Plugs go in and out of the dispenser's rear panel every day and would soon chip its paint. Design a guard for the area round the two sockets.

Datum: lower left corner of the visible panel, seen from behind; x right, y up, in mm.
- The panel is flat, painted, 105.3 high, and 120 wide between the corner posts.
- USB-B opening: 13 x 14, corners R1, centred at (8.5, 56.3).
- Opening for a barrel plug: 11 across, centred at (9, 30.3).
- The housing's outer side lies 1.4 in front of the panel; the guard must stay behind it.

The sockets sit on the circuit board, which takes the plugging force of up to 35 N. The guard only gets scrapes, and wiping with 70% ethanol. We need 300 a year.

The guard carries no load, so it can be a flat sheet on the panel. Paint or plastic would mark under the plugs; stainless 304 can be polished and stands ethanol.

I make it 0.8 mm thick, which leaves 0.6 mm to the housing's side. Adhesive tape would add a little, but it needs no screw heads beside the plugs. At 105.3 mm it runs the panel's full height, so there is no upper or lower edge on the paint to collect dirt.

The strip is 20 mm wide and starts 0.2 mm from the post, so it drops in without filing. Both openings repeat the panel's. The USB opening leaves 1.8 mm of metal towards the post, over twice the thickness, and 5.2 mm on the other side.

Laser cutting makes outline and openings in one go, without a tool. Tumbling takes off the burrs before polishing.

CAD program (OpenSCAD, mm):

```openscad
// Socket strip, seen from behind. x = 0 is the panel's middle, so the brief's datum lies at x = -60, y = 0; z = 0 is the panel's face.

$fn = 96;

WIDTH = 170;
CORNER = 25;
FOOT_H = 3;
SLAB = 8;
WALL_H = 106;
BASE_TOP = FOOT_H + SLAB;
ARC_X = WIDTH / 2 - CORNER;
FOAM_GAP = 0.7;
PANEL_Z = BASE_TOP + FOAM_GAP;
PANEL_H = WALL_H - FOAM_GAP;
STRIP_W = 20;
STRIP_T = 0.8;
BOARD_Z = 18;
USB_V = 50;  // the sockets' places up the board
JACK_V = 24;

module rounded_rectangle(w, h, r) {
    offset(r = r)
        square([w - 2 * r, h - 2 * r], center = true);
}

module socket_holes() {
    translate([-51.5, BOARD_Z - PANEL_Z + USB_V])
        rounded_rectangle(13, 14, 1);  // USB-B
    translate([-51, BOARD_Z - PANEL_Z + JACK_V])
        circle(r = 5.5);  // barrel plug 5.5 x 2.1
}

module strip() {
    linear_extrude(height = STRIP_T)
        difference() {
            translate([0.2 - ARC_X, 0])
                square([STRIP_W, PANEL_H]);
            socket_holes();
        }
}

strip();
```
